Design the arm that carries a bumper at each corner of a 1 kg robot car made of 8 mm grid blocks. It lies flat against the side wall: taking the rear wall pin as datum, a motor pin passes 24 mm ahead on the same level, and the bumper's bracket hangs on two pins 56 mm ahead, at 16 and 24 mm up. The pins need 4.9 mm holes with 6.2 x 0.8 mm counterbores in an 8 mm layer, each arm may be lifted with 5 N at the bracket, and pupils will reuse the 20,000 pieces made a year with the same pins and with 4.7 mm cross axles.

The bracket sits higher than the wall pins and well ahead of them, so the beam runs level, climbs and ends in an upright post. I climb at 45 degrees over 16 mm. Every hole, the one in the slope included, then stays on the 8 mm grid in both directions.

Lifting with 5 N acts 32 mm ahead of the motor pin: 160 N mm, over about 46 mm³ through a hole, is 3.5 MPa. ABS carries that easily in a section of 7.4 x 7.8 mm.

The piece is injection moulded and parted in its middle plane, with counterbores on both faces, so the same shape fits all four corners. Nine holes are round. The two end holes are crosses, 4.8 mm over arms of 1.8, which key an axle in the pupils' own builds.

The model, in build123d:

```python
"""Cranked beam."""

import math
from functools import cache
from build123d import *

DRAFT = 0.6  # degrees, on moulded walls
LEAN = math.tan(math.radians(DRAFT))
PITCH = 8
BEAM_T = 7.8
BEAM_W = 7.4
HOLE_D, SINK_D, SINK_DEEP = 4.9, 6.2, 0.8
CROSS_D, CROSS_ARM = 4.8, 1.8
NOTCH_W, NOTCH_FROM, NOTCH_TO, NOTCH_WEB = 2.2, 0.6, 2.7, 2.4
CRANK = 2 * PITCH


def turned(*outline):
    """A solid of revolution about z from (radius, z) corners; a third number rounds that corner."""
    with BuildPart() as part:
        with BuildSketch(Plane.XZ) as profile:
            Polygon(*[corner[:2] for corner in outline], align=None)
            for r, z, radius in (corner for corner in outline if len(corner) > 2):
                fillet(profile.vertices().sort_by_distance((r, z, 0))[0], radius)
        revolve(axis=Axis.Z)
    return part.part


@cache
def pin_hole(thick=BEAM_T):
    """A pin hole along z, narrowest in its middle and counterbored at both ends; in a thin plate, at +z only."""
    def half(end):
        step = end - SINK_DEEP
        return [(HOLE_D / 2 + step * LEAN, step), (SINK_D / 2 - SINK_DEEP * LEAN, step), (SINK_D / 2, end), (0, end)]

    return turned(*[(r, -z) for r, z in half(BEAM_T / 2)[::-1]], (HOLE_D / 2, 0), *half(thick / 2))


@cache
def cross_hole(thick=BEAM_T):
    """An axle hole along z, narrowest in its middle."""
    with BuildPart() as part:
        for turn in (0, 90):
            with BuildSketch():
                Rectangle(CROSS_D, CROSS_ARM, rotation=turn)
            extrude(amount=thick / 2, both=True, taper=-DRAFT)
    return part.part


@cache
def notch():
    """The pair of triangular pockets that lightens a beam between two holes."""
    with BuildPart() as part:
        with BuildSketch(Plane.XY.offset(BEAM_T / 2)):
            Polygon((0.3, NOTCH_FROM), (NOTCH_W / 2, NOTCH_TO), (-NOTCH_W / 2, NOTCH_TO), (-0.3, NOTCH_FROM), align=None)
        extrude(amount=-(BEAM_T - NOTCH_WEB) / 2, taper=DRAFT)
        mirror(about=Plane.XY)
    return part.part


def beam(corners, holes, crosses=()):
    """A beam through its corners, parted in its middle plane."""
    corners = [Vector(c) for c in corners]
    row = sorted([Vector(h) for h in (*holes, *crosses)], key=lambda h: (h - corners[0]).length)
    with BuildPart() as part:
        for a, b in zip(corners, corners[1:]):
            with BuildSketch():
                SlotCenterPoint((a + b) / 2, b, BEAM_W)
            extrude(amount=BEAM_T / 2, both=True, taper=DRAFT)
        with Locations(*holes):
            add(pin_hole(), mode=Mode.SUBTRACT)
        for spot in crosses:
            a, b = corners[:2] if (Vector(spot) - corners[0]).length < 1 else corners[-2:]
            add(cross_hole().moved(Plane(spot, x_dir=b - a).location), mode=Mode.SUBTRACT)
        with Locations(*[Plane((a + b) / 2, x_dir=(b - a) * (-1) ** k) for k, (a, b) in enumerate(zip(row, row[1:]))]):
            add(notch(), mode=Mode.SUBTRACT)
    return part.part


@cache
def make_cranked_beam():
    """Seven holes, a 45 degree crank, and a post of three.
    The origin is the rear cross hole, 8 mm behind the rear wall pin; +x is ahead and +y up."""
    knee = 6 * PITCH
    post = [(knee + CRANK, CRANK + k * PITCH) for k in range(3)]
    holes = [(k * PITCH, 0) for k in range(1, 7)] + [(knee + CRANK / 2, CRANK / 2), *post[:2]]
    return beam([(0, 0), (knee, 0), post[0], post[2]], holes, [(0, 0), post[2]])


result = make_cranked_beam()
```
